This tops a carrier's turntable for 500 kg shelves, 300 a year. It lies on a 465 mm steel gear, held by six M8 screws on a 434 mm circle; two 8 mm dowels stand 6 mm out of the gear in line with two of these, 190 and 160 mm either side of the centre. Four steel plates on top, 45° from that line, reach from radius 222 to 313 mm and are 144 mm wide; each has two M4 screws 291 mm out and 50 mm to either side, and a 10 mm pin 236 mm out. The worst carries 3 kN. A cover's 650 mm opening surrounds it; a fixed 250 mm rim stands inside. A 279.4 × 3 mm centre ring lies flush or lower, on six M3 screws on a 267 mm circle. A 2 mm skirt is bonded flush round the lower rim.

The plates reach beyond the gear, so the disc has to carry them as a cantilever. With 3 kN at radius 291 the lever from the gear's edge is 58.5 mm: 175 N m. Across 144 mm less the pin's hole, a 12 mm plate sees 55 MPa, well below what 6061-T6 stands. It starts as a laser blank and is finished on a router.

The disc is 640 mm across, 5 mm clear of the cover all round, and its 254 mm bore clears the fixed rim by 2 mm. From below, an 8 mm high step of 635.8 mm seats the skirt.

One dowel has a round hole and the other a slot, so the pair centres the disc without fighting over tolerances. Their unlike radii let it go on one way only. Counterbores 17 mm wide and 7 mm deep sink the M8 heads, and a 280 mm rebate, 5 mm deep, takes the centre ring.

The model, in build123d:

```python
"""Turntable disc."""

import math
from build123d import *

DISC_T = 12
DISC_D = 640
DISC_BORE = 254
REBATE_D = 280
REBATE_DEPTH = 5
DISC_PCD = 434
DISC_HOLE_D = 17
DISC_HOLE_DEPTH = 7
HOLE_START = 45
RING_PCD = 267
CONE_R = 236
CONE_SHANK = 10
PAD_SCREW_X = 291
PAD_SCREW_Y = 50
DISC_DOWEL = 8
DOWEL_PLAY = 0.03
DISC_DOWEL_R = (190, -160)
DISC_DOWEL_DEPTH = 7
SKIRT_T = 2
SKIRT_LAP = 8
CLEAR = {3: 3.4, 4: 4.5, 5: 5.5, 6: 6.6, 8: 9}
LEAD_IN = 0.5
EDGE_BREAK = 0.3  # on the edges of rim, bore, rebate and counterbores, which hands meet


def polar(r, angle):
    return r * math.cos(math.radians(angle)), r * math.sin(math.radians(angle))


def circle(pcd, count, start=0.0):
    return [polar(pcd / 2, start + 360 * k / count) for k in range(count)]


PADS = [0, 90, 180, 270]
PAD_SCREWS = [(PAD_SCREW_X, -PAD_SCREW_Y), (PAD_SCREW_X, PAD_SCREW_Y)]
DISC_PAD_SCREWS = [tuple(Vector(p).rotate(Axis.Z, a))[:2] for a in PADS for p in PAD_SCREWS]
DISC_DOWELS = [polar(r, HOLE_START) for r in DISC_DOWEL_R]
LOW = (Align.CENTER, Align.CENTER, Align.MIN)


def rod(d, z0, z1, points=((0, 0),), mode=Mode.ADD):
    with Locations(*[(x, y, min(z0, z1)) for x, y in points]):
        Cylinder(d / 2, abs(z1 - z0), align=LOW, mode=mode)


def bore(d, z0, z1, points=((0, 0),)):
    rod(d, z0, z1, points, Mode.SUBTRACT)


def lead_in(d, z, points=((0, 0),), way=-1, size=LEAD_IN):
    """A chamfer at the mouth z of a bore that runs along way."""
    with Locations(*[Location((x, y, z), (0 if way > 0 else 180, 0, 0)) for x, y in points]):
        Cone(d / 2 + size, d / 2, size, align=LOW, mode=Mode.SUBTRACT)


def blended(corners):
    """A polygon's lines and arcs; a corner is (x, y) or (x, y, radius)."""
    ends = []
    for a, b, c in zip(corners[-1:] + corners[:-1], corners, corners[1:] + corners[:1]):
        p, r = Vector(b[:2]), b[2] if len(b) > 2 else 0
        u, v = (Vector(a[:2]) - p).normalized(), (Vector(c[:2]) - p).normalized()
        half = math.acos(max(-1, min(1, u.dot(v)))) / 2
        ends.append((p + u * r / math.tan(half), p + (u + v).normalized() * (r / math.sin(half) - r), p + v * r / math.tan(half)) if r else (p, None, p))
    edges = []
    for (start, middle, end), following in zip(ends, ends[1:] + ends[:1]):
        edges += [Edge.make_three_point_arc(start, middle, end)] if middle is not None else []
        edges += [Edge.make_line(end, following[0])] if (following[0] - end).length > 1e-6 else []
    return edges


def outline(corners, plane=Plane.XY):
    turning = sum(a[0] * b[1] - a[1] * b[0] for a, b in zip(corners, corners[1:] + corners[:1]))
    return plane * Face(Wire(blended(corners if turning > 0 else corners[::-1])))


def contour(steps, inside=False):
    """Radii and heights of a turned contour, from steps (diameter, z) or, at a chamfer, (diameter, z, size)."""
    points = []
    for k, (d, z, *c) in enumerate(steps):
        if not c:
            points.append((d / 2, z))
            continue
        face = (d / 2 + (1 if inside else -1), z)
        for r1, z1 in ((steps[k - 1][0] / 2, steps[k - 1][1]) if k else face, (steps[k + 1][0] / 2, steps[k + 1][1]) if k + 1 < len(steps) else face):
            reach = math.hypot(r1 - d / 2, z1 - z)
            points.append((d / 2 + (r1 - d / 2) * c[0] / reach, z + (z1 - z) * c[0] / reach))
    return points


def half_section(outside, inside=None):
    core = contour(inside, True) if inside else [(0, outside[0][1]), (0, outside[-1][1])]
    return outline(contour(outside) + core[::-1], Plane.XZ)


DISC_BOLTS, RING_BOLTS, CONES = circle(DISC_PCD, 6, HOLE_START), circle(RING_PCD, 6, HOLE_START), circle(2 * CONE_R, 4)
SKIRT_SEAT_D = DISC_D - 2 * SKIRT_T - 0.2
DISC = ([(SKIRT_SEAT_D, 0, LEAD_IN), (SKIRT_SEAT_D, SKIRT_LAP), (DISC_D, SKIRT_LAP, EDGE_BREAK), (DISC_D, DISC_T, EDGE_BREAK)],
        [(DISC_BORE, 0, EDGE_BREAK), (DISC_BORE, DISC_T - REBATE_DEPTH, EDGE_BREAK), (REBATE_D, DISC_T - REBATE_DEPTH), (REBATE_D, DISC_T, EDGE_BREAK)])


def dowel_slot():
    with BuildSketch(mode=Mode.PRIVATE) as s:
        with Locations(DISC_DOWELS[1]):
            SlotCenterToCenter(2, DISC_DOWEL + DOWEL_PLAY, rotation=HOLE_START)
    return s.sketch


with BuildPart() as p:
    revolve(half_section(*DISC), Axis.Z)
    bore(DISC_HOLE_D, DISC_T - DISC_HOLE_DEPTH, DISC_T, DISC_BOLTS)
    lead_in(DISC_HOLE_D, DISC_T, DISC_BOLTS, size=EDGE_BREAK)
    for d, points in ((CLEAR[8], DISC_BOLTS), (CONE_SHANK, CONES), (4, DISC_PAD_SCREWS), (3, RING_BOLTS)):
        bore(d, 0, DISC_T, points)
    bore(DISC_DOWEL + DOWEL_PLAY, 0, DISC_DOWEL_DEPTH, DISC_DOWELS[:1])
    extrude(dowel_slot(), DISC_DOWEL_DEPTH, mode=Mode.SUBTRACT)

result = p.part
```
